Pivot pins of 25 mm in a machine's hydraulic linkages must neither turn nor creep out. Design the keeper that is fixed permanently to one end of each pin.

- The pin is of 42CrMo4 alloy steel, 24.75 mm in diameter. Its end stands 12 mm beyond the face of the lug that it sits in.
- The lug has an M8 thread 30.5 mm from the pin's centre. The screw has a 16 mm washer.
- The keeper lies flat on the lug's face.
- The pin carries up to 65 kN. With friction of 0.15, the moving joint tries to turn it with 122 N·m.
- Pins are pulled in the field with hand tools.
- Water and grit. 840 a year.

Friction turns the pin with 122 N·m, and the screw holds it at 30.5 mm, so the screw sees 4 kN. In 6.35 mm plate an M8 screw then bears at 79 MPa. That is enough, and the pin still stands 5.6 mm proud for a fillet weld round it. The pin's 42CrMo4 would harden and crack if it were welded cold, so its end is preheated to 250 °C and cools slowly afterwards.

The outline is a drop. The large end has a radius of 20.9 mm, which leaves 8.4 mm of plate round the pin for that weld. The small end, 13 mm in radius, carries the screw's washer with 5 mm to spare. Straight tangents join the two, with no neck to bend.

The pin's hole is 25 mm and the screw's 9 mm, so the flag finds the thread without forcing. At 840 a year, cutting from S355 plate needs no tool, and the parts are tumbled to take off the edges. After welding, flag and pin are zinc plated together.

The part in CadQuery (millimetres):

```python
"""Flag 25."""

from math import acos, cos, degrees, radians, sin
import cadquery as cq

T6 = 6.35
CLEAR = {3: 3.2, 5: 5.5, 6: 6.6, 8: 9, 10: 11, 12: 13.5, 16: 17.5, 20: 22, 22: 24}


def polar(r, angle, about=(0, 0)):
    return about[0] + r * cos(radians(angle)), about[1] + r * sin(radians(angle))


# A pin's keeper flag: its thickness, its screw, and the screw's distance from the pin.
d = 25
t, screw, reach = T6, 8, d / 2 + 18

large, small = d / 2 + t + 2, screw + 5
lean = degrees(acos((large - small) / reach))

result = (
    cq.Workplane("XY")
    .moveTo(*polar(large, lean))
    .threePointArc((-large, 0), polar(large, -lean))
    .lineTo(*polar(small, -lean, (reach, 0)))
    .threePointArc((reach + small, 0), polar(small, lean, (reach, 0)))
    .close()
    .moveTo(0, 0)
    .circle(d / 2)
    .moveTo(reach, 0)
    .circle(CLEAR[screw] / 2)
    .extrude(t / 2, both=True)
)
```
